A quadcopter carries each motor on an arm that a pilot can replace after a crash. The datum is the motor axis, with x outward along the arm.

- Motor on top: four M3 screws from below, on a 16 mm circle, a 19 mm circle, 16 × 19 mm, or a 16 mm square.
- A soft foot underneath plugs into a 9.5 mm hole on the motor axis.
- The root is clamped between two flat plates by M3 screws at (−111.2, 8.5) and (−108.3, −6.4).
- The arm lies at 31° to the frame's cross axis. The frame's centre plane is 112.5 mm from the motor, measured along that axis. The opposite arm's root meets it there and should stop it swivelling.
- The same part serves all four corners, upside down at two.
- Load: 23 N upward at the motor; the clamp's edge is 98 mm away.
- Low cost and mass; 200,000 a year.

At the clamp's edge the lift makes 23 × 98 = 2,250 N mm. A shank 13.6 mm wide and 5 mm thick carries that at about 40 MPa, which phenolic laminate stands. The shank narrows to 11.8 mm near the motor, where the moment is small. The price is flexibility: the motor rises by more than 5 mm at full thrust.

Routing from sheet suits a flat part that must work either way up, so outline and screw holes are chamfered on both faces.

Four diagonal slots, 3.2 mm wide with centres from 8 to 11.8 mm radius, take every motor pattern. The pad around them is about 28 mm wide and runs out to a point with a kite-shaped window.

The root ends in a straight edge on the frame's centre plane, about 13 mm long, which bears on the opposite arm. Its screw holes are 3.1 mm to limit swivel, and a window lightens it.

The part in CadQuery (millimetres):

```python
"""Arm."""

import math

import cadquery as cq

MOTOR_X, MOTOR_Y = 225 / 2, 193 / 2
ARM_ANGLE = 31
MID_POST = (12.8, 46.5)
NUT = (23, 35.2)
ARM_T = 5
M3_CLOSE, LEAD_IN = 3.1, 0.3  # the holes that locate the arms, and the chamfer that leads a screw in
SHANK_END, SHANK_HALF, NECK_HALF, ARM_EDGE = -98, 6.8, 5.9, 0.5
POINT = [(14, 11.3, 2), (24.5, 9.7, 24), (35.8, 0, 1.5)]
LOBES = [(-11.5, 14.2, 4), (-6, 13.9, 5), (0, 10.3, 5), (6, 14, 5), (11, 14.2, 3)]
NECK = (-21, NECK_HALF, 10)
ROOT = [(18, 51.3, 3), (0, 51.3, 1), (0, 36, 1), (13, 36, 8), (21, 29.7, 3), (27.5, 30.7, 3)]  # in frame coordinates
ROOT_EYE = [(2.2, 38.3, 1), (13.5, 38.3, 1.5), (8.3, 43, 3), (8.3, 49, 1), (2.2, 49, 1)]  # it lightens the root; in frame coordinates
KITE = [(11.2, 0, 1.2), (16.8, 4.8, 1.5), (27, 0, 1.2)]
SHAFT_HOLE, MOTOR_SLOT_W = 9.5, 3.2
MOTOR_SLOT = (16 / 2, 11.8)


def to_front(corners):
    return [(x, -y, r) for x, y, r in corners]


def about_x(half):
    return half + to_front([c for c in reversed(half) if c[1]])


def profile(corners):
    """A closed outline with rounded corners."""
    points = [cq.Vector(x, y) for x, y, _ in corners]
    outline = cq.Workplane("XY")
    for i, (_, _, r) in enumerate(corners):
        corner = points[i]
        back = (points[i - 1] - corner).normalized()
        ahead = (points[(i + 1) % len(points)] - corner).normalized()
        half_angle = back.getAngle(ahead) / 2
        setback = r / math.tan(half_angle)
        start = corner + back * setback
        middle = corner + (back + ahead).normalized() * (r / math.sin(half_angle) - r)
        end = corner + ahead * setback
        outline = outline.lineTo(start.x, start.y) if i else outline.moveTo(start.x, start.y)
        outline = outline.threePointArc((middle.x, middle.y), (end.x, end.y))
    return outline.close()


def on_arm(x, y):
    """A place in the frame, in the coordinates of the rear arm on the +x side."""
    dx, dy = x - MOTOR_X, y - MOTOR_Y
    c, s = math.cos(math.radians(ARM_ANGLE)), math.sin(math.radians(ARM_ANGLE))
    return dx * c + dy * s, dy * c - dx * s


def mouths(part, d):
    """The rims of the holes of one diameter."""
    return part.edges("%CIRCLE").filter(lambda e: e.IsClosed() and abs(2 * e.radius() - d) < 0.01)


ROOT_HOLES = [on_arm(*MID_POST), on_arm(*NUT)]

root = [(SHANK_END, SHANK_HALF, 6), *[(*on_arm(x, y), r) for x, y, r in ROOT], (SHANK_END, -SHANK_HALF, 6)]
inner, outer = MOTOR_SLOT
arm = (
    profile(about_x([NECK, *LOBES, *POINT]) + root[::-1])
    .extrude(ARM_T)
    .faces("|Z")
    .edges()
    .chamfer(ARM_EDGE)
    .pushPoints([(0, 0)])
    .circle(SHAFT_HOLE / 2)
    .cutBlind(ARM_T)
    .polarArray((inner + outer) / 2, 45, 360, 4)
    .slot2D(outer - inner + MOTOR_SLOT_W, MOTOR_SLOT_W)
    .cutBlind(ARM_T)
    .cut(profile(about_x(KITE)).extrude(ARM_T))
    .cut(profile([(*on_arm(x, y), r) for x, y, r in ROOT_EYE]).extrude(ARM_T))
    .pushPoints(ROOT_HOLES)
    .circle(M3_CLOSE / 2)
    .cutBlind(ARM_T)
)
arm = mouths(arm, M3_CLOSE).chamfer(LEAD_IN)

result = arm
```
